A wheel is needed that takes 0.57 N m at stall and hands it to the pinion it sits on, in a small position servo where free play matters. The pinion is hardened, with 11 teeth of module 0.3 shifted by +0.3; over the wheel's seat they are cut down to 3.5 mm across. The seat runs from a shoulder at z 0 up to z 2.6, and the lathe leaves a small radius at the shoulder. The driver has 10 teeth of module 0.3, 25 degrees, shifted by +0.3, at 4.95 mm from the axis and from z -0.1 to 3.2, for a ratio of 2.3:1. An output shaft of 3.7 mm passes 5.7 mm from the axis, in a gap from z -0.3 to 2.9. Both parts are hard before they are joined. 5,000 a year.

The ratio gives 23 teeth. Shifted by -0.3 they reach 7.32 mm across, which passes the output shaft with 0.19 mm to spare. The wheel is 2.6 mm thick, the whole length of its seat.

Module 0.3 can be hobbed, and the wheel is hobbed on its own finished bore so that the teeth run true to it. Only 0.015 mm comes off them for backlash. The steel is 16MnCr5, case-hardened.

A plain press fit would have to carry the torque by friction. Here the bore is broached to the pinion's tooth form and drives by the flanks: 360 N over the roughly 2.6 mm² that the corner reliefs leave is 140 MPa. It is tight by 0.01 mm, on the tooth tips, which centres it.

Two hard parts can crack at a sharp corner, so each corner of the bore has a round relief of 0.12 mm radius. A 0.3 mm chamfer on one side leads the wheel on and clears the shoulder's radius.

The model, in build123d:

```python
"""Fourth gear."""

import math
from collections import namedtuple
from build123d import *

LEAD_IN = 0.3
SMALL_LEAD_IN = 0.1
Stage = namedtuple("Stage", "module pinion wheel face z backlash")
STAGES = {
    1: Stage(0.15, 10, 40, 0.8, 25.9, 0.03),
    2: Stage(0.15, 10, 43, 1, 31.7, 0.03),
    3: Stage(0.2, 10, 34, 1.8, 29.6, 0.03),
    4: Stage(0.3, 10, 23, 2.6, 26.4, 0.015),
    5: Stage(0.3, 11, 27, 4.4, 21.7, 0.015),
}
PRESSURE_ANGLE, SHIFT, PINION_ADDENDUM, DEDENDUM = 25, 0.3, 0.95, 1.25  # in modules; pinions are shifted out, wheels in
PRESS = 0.01
STUB_D = {3: 3.2, 4: 3.5}
WHEEL_BORE_D = {3: 2.75, 4: 3.05}
BORE_RELIEF_R, BORE_RELIEF_SET = 0.12, 0.075  # in each corner of their toothed bores, centred so far inside it both ways
UP = (0, 0, 1)


def polar(radius, degrees):
    return radius * math.cos(math.radians(degrees)), radius * math.sin(math.radians(degrees))


def layer(sketch, z0, z1, mode=Mode.ADD):
    """Extrudes a plan between two heights."""
    extrude(sketch.moved(Location((0, 0, z0))), z1 - z0, dir=UP, mode=mode)


def half_section(*points):
    """Points (radius, z) for a revolve about z."""
    with BuildSketch(Plane.XZ, mode=Mode.PRIVATE) as section:
        Polygon(*points, align=None)
    return section.sketch


def seat(x, y, d, mouth, floor, lead_in):
    """Cuts a flat-bottomed bore with a chamfered mouth."""
    r, way = d / 2, math.copysign(1, floor - mouth)
    section = half_section((0, mouth), (r + lead_in, mouth), (r, mouth + way * lead_in), (r, floor), (0, floor))
    revolve(section.moved(Location((x, y, 0))), Axis((x, y, 0), UP), mode=Mode.SUBTRACT)


def pinion_d(n):
    return STAGES[n].module * (STAGES[n].pinion + 2 * PINION_ADDENDUM + 2 * SHIFT)


def wheel_d(n):
    return STAGES[n].module * (STAGES[n].wheel + 2 - 2 * SHIFT)


def toothed(module, teeth, shift, outer_d, backlash=0):
    """Involute teeth, two arcs a flank, with rounded roots; one tooth points along +x."""
    alpha, pitch_r = math.radians(PRESSURE_ANGLE), module * teeth / 2
    base, root, tip = pitch_r * math.cos(alpha), pitch_r + module * (shift - DEDENDUM), outer_d / 2
    thickness = module * (math.pi / 2 + 2 * shift * math.tan(alpha)) - backlash
    roll = lambda r: math.sqrt(max(0, (r / base) ** 2 - 1))
    half = lambda r: math.degrees(thickness / (2 * pitch_r) + math.tan(alpha) - alpha - roll(r) + math.atan(roll(r)))
    foot, step = max(base, root + 0.25 * module), 360 / teeth
    radii = [foot + share * (tip - foot) for share in (0, 0.12, 0.35, 0.65, 1)]
    with BuildSketch(mode=Mode.PRIVATE) as plan:
        with BuildLine():
            for at in (k * step for k in range(teeth)):
                rising, falling = [polar(r, at - half(r)) for r in radii], [polar(r, at + half(r)) for r in reversed(radii)]
                tooth = [*rising, polar(tip, at), *falling, polar(root, at + step / 2), polar(foot, at + step - half(foot))]
                for k in range(0, len(tooth) - 1, 2):
                    ThreePointArc(*tooth[k : k + 3])
        make_face()
    return plan.sketch


def pinion_plan(n, outer_d=None):
    return toothed(STAGES[n].module, STAGES[n].pinion, SHIFT, outer_d or pinion_d(n))


def wheel_plan(n):
    return toothed(STAGES[n].module, STAGES[n].wheel, -SHIFT, wheel_d(n), STAGES[n].backlash)


def wheel_bore_plan(n):
    """The toothed bore of wheel n: tight on the tips of its pinion's stub, and driving by the flanks.
    Its corners are relieved, so that the press doesn't crack the hard case."""
    with BuildSketch(mode=Mode.PRIVATE) as plan:
        add(pinion_plan(n + 1, STUB_D[n] - PRESS))
        corner = plan.vertices().sort_by(Axis.X)[-1]
        with PolarLocations(corner.X - BORE_RELIEF_SET, STAGES[n + 1].pinion):
            with GridLocations(0, 2 * (abs(corner.Y) - BORE_RELIEF_SET), 1, 2):
                Circle(BORE_RELIEF_R)
        Circle(WHEEL_BORE_D[n] / 2)
    return plan.sketch


def wheel_profile():
    """Outside (radius, z) of the turned blank of wheel 4."""
    tip, face = wheel_d(4) / 2, STAGES[4].face
    return [(tip - SMALL_LEAD_IN, 0), (tip, SMALL_LEAD_IN), (tip, face - SMALL_LEAD_IN), (tip - SMALL_LEAD_IN, face)]


face = STAGES[4].face
with BuildPart() as part:
    layer(wheel_plan(4), 0, face)
    revolve(half_section((0, 0), *wheel_profile(), (0, face)), Axis.Z, mode=Mode.INTERSECT)
    seat(0, 0, WHEEL_BORE_D[4], 0, face, LEAD_IN)
    layer(wheel_bore_plan(4), 0, face, Mode.SUBTRACT)

result = part.part
```
